We need a removable cap over the feedback unit at the back of a servo motor. It keeps coolant and grinding dust out to IP65, and service staff take it off with hand tools.

Measure from the end of the neck it sits on, rearward positive. The neck is 128 outside, with a 122 bore 6.3 deep that has an O-ring lead-in. At the bottom of that bore four posts carry M5 threads, 14 deep, on radius 51.5 at 45°. Inside, a hub reaches up to 13 and a loop of wiring to about 30, and a 12 mm shaft stub on the axis turns at 3,000 rpm and ends at 43. Room: 90 long and 180 across. There is no load beyond its screws and the odd knock. 3,000 a year.

A thin closed shell at 3,000 a year suits die casting in A380, with draft of about 1° or more and 3.5 mm at the end wall. Only the spigot and the seat are turned, and the outside is painted.

The outer part of the end stands at 41.5, which leaves 38 inside, too low for the stub at 43. So the middle alone is raised to 51, which clears the stub by 4.5 mm.

The spigot is 121.84 mm across and 6 long, with a groove for a 2 mm O-ring. Since the bore is 6.3 deep, the cover seats on the neck's end and its pillars stay 0.3 clear of the posts. The pillars guide long M5 screws from the end face down to the posts, and their cored holes taper with the draft. Through the 0.3 gap these holes open into the inside, past the O-ring, so each screw needs a 5 x 9 x 1 aluminium sealing washer under its head to keep IP65. A greased O-ring holds a cover tight, so two notches 9 mm wide under the rim take a screwdriver. Straight walls, 2.1 mm deep in the casting, would have none of the 1° of draft and would drag on the die, so the notches' walls have 2°, which narrows each notch by only 0.15 mm at its top.

CAD program (CadQuery, mm):

```python
"""Feedback cover."""

import math
import cadquery as cq

STOCK = 0.5  # on machined faces of the die castings
LEAD = 0.5  # lead-in chamfer
CLEAR = {2.5: 2.9, 3: 3.4, 4: 4.5, 5: 5.5, 6: 6.6, 8: 9}
GROOVE_DEPTH = 1.65
GROOVE_WIDTH = 2.5
FRAME = 192
HALF = FRAME / 2  # well outside the cover: the outer radius of the groove's cut
NECK_R = 64.6
COVER_SPIGOT_L = 6
NECK_BORE_R = 61
COVER_SCREW_R = 51.5
COVER_H, CAP_H, COVER_WALL = 41.5, 51, 3.5
COVER_SPIGOT_R, COVER_GROOVE = NECK_BORE_R - 0.08, 2.2
PRY_ANGLES, PRY_R, PRY_W, PRY_H = (240, 300), 61.7, 9, 1.6  # two notches underneath take a screwdriver
PRY_DRAFT = 0.075  # what each wall of a notch leans in over its cast depth: 2 degrees
COVER_FOOT = -COVER_SPIGOT_L - STOCK
COVER_SECTION = [
    (57.5, COVER_FOOT), (COVER_SPIGOT_R + 0.4, COVER_FOOT), (COVER_SPIGOT_R + 0.6, -STOCK), (63.8, -STOCK), (63.7, 4, 1), (62.2, 7.5, 1.5),
    (60.9, 38), (60.3, 38), (60.2, COVER_H, 2), (44.6, COVER_H, 1.5), (43.8, CAP_H, 3), (0, CAP_H), (0, CAP_H - COVER_WALL),
    (40.6, CAP_H - COVER_WALL, 1.5), (41.2, COVER_H - COVER_WALL, 2), (56.5, COVER_H - COVER_WALL, 1.5)]
COVER_SEAT = [(44, -COVER_SPIGOT_L), (COVER_SPIGOT_R - LEAD, -COVER_SPIGOT_L), (COVER_SPIGOT_R, LEAD - COVER_SPIGOT_L), (COVER_SPIGOT_R, 0), (65, 0)]


def outline(corners, plane="XY", z=0):
    """A closed wire through corners; a third number rounds that corner."""
    points = [cq.Vector(c[0], c[1], 0) for c in corners]
    bends = []
    for i, corner in enumerate(corners):
        point = points[i]
        back = (points[i - 1] - point).normalized()
        ahead = (points[(i + 1) % len(points)] - point).normalized()
        radius = corner[2] if len(corner) > 2 else 0
        setback = radius / math.tan(back.getAngle(ahead) / 2)
        start, end = point + back * setback, point + ahead * setback
        bends.append(((start.x, start.y), (end.x, end.y), radius))

    wire = cq.Workplane(plane, origin=(0, 0, z)).moveTo(*bends[0][1])
    for start, end, radius in bends[1:] + bends[:1]:
        wire = wire.lineTo(*start)
        if radius:
            wire = wire.tangentArcPoint(end, relative=False)
    return wire.close()


def turned(corners):
    """The section through corners, revolved about Z."""
    return outline(corners, "XZ").revolve(360, (0, 0, 0), (0, 1, 0))


def both_sides(half):
    """An outline that is symmetric about x, from its upper half."""
    return [(x, -y, *r) for x, y, *r in half] + half[::-1]


def turned_off(path, z):
    """What a lathe tool clears between its path and the plane z."""
    return turned([*path, (path[-1][0], z), (path[0][0], z)])


def ring(inner, outer, z0, z1):
    return turned([(inner, z0), (outer, z0), (outer, z1), (inner, z1)])


def drafted(lower, upper):
    """A solid with straight walls between two outlines."""
    return cq.Workplane(obj=cq.Solid.makeLoft([lower.val(), upper.val()], True))


def pry_notch():
    return drafted(*[
        outline(both_sides([(PRY_R + lean, PRY_W / 2 - lean, 1 - lean), (NECK_R + 2, PRY_W / 2 - lean)]), z=z)
        for lean, z in ((0, -STOCK), (PRY_DRAFT, PRY_H))])


def pillar():
    top = COVER_H - COVER_WALL + 1
    draft = (top - COVER_FOOT) * math.tan(math.radians(1))
    return drafted(*[
        outline(both_sides([(COVER_SCREW_R - 6.2 + lean, 6.2 - lean, 6.1 - lean), (59 - lean, 6.2 - lean)]), z=z)
        for lean, z in ((draft, COVER_FOOT), (0, top))])


def cover_casting():
    casting = turned(COVER_SECTION)
    # pillars round the long screws
    post = pillar()
    hole = cq.Workplane(obj=cq.Solid.makeCone(
        CLEAR[5] / 2 + 0.8, CLEAR[5] / 2, COVER_H - COVER_FOOT, pnt=cq.Vector(COVER_SCREW_R, 0, COVER_FOOT)))
    for angle in (45, 135, 225, 315):
        casting = casting.union(post.rotate((0, 0, 0), (0, 0, 1), angle))
    for angle in (45, 135, 225, 315):
        casting = casting.cut(hole.rotate((0, 0, 0), (0, 0, 1), angle))
    notch = pry_notch()
    for angle in PRY_ANGLES:
        casting = casting.cut(notch.rotate((0, 0, 0), (0, 0, 1), angle))
    return casting


cover = (
    cover_casting()
    .cut(turned_off(COVER_SEAT, COVER_FOOT - 1))
    .cut(ring(NECK_BORE_R - GROOVE_DEPTH, HALF, -COVER_GROOVE - GROOVE_WIDTH, -COVER_GROOVE))
)

result = cover
```
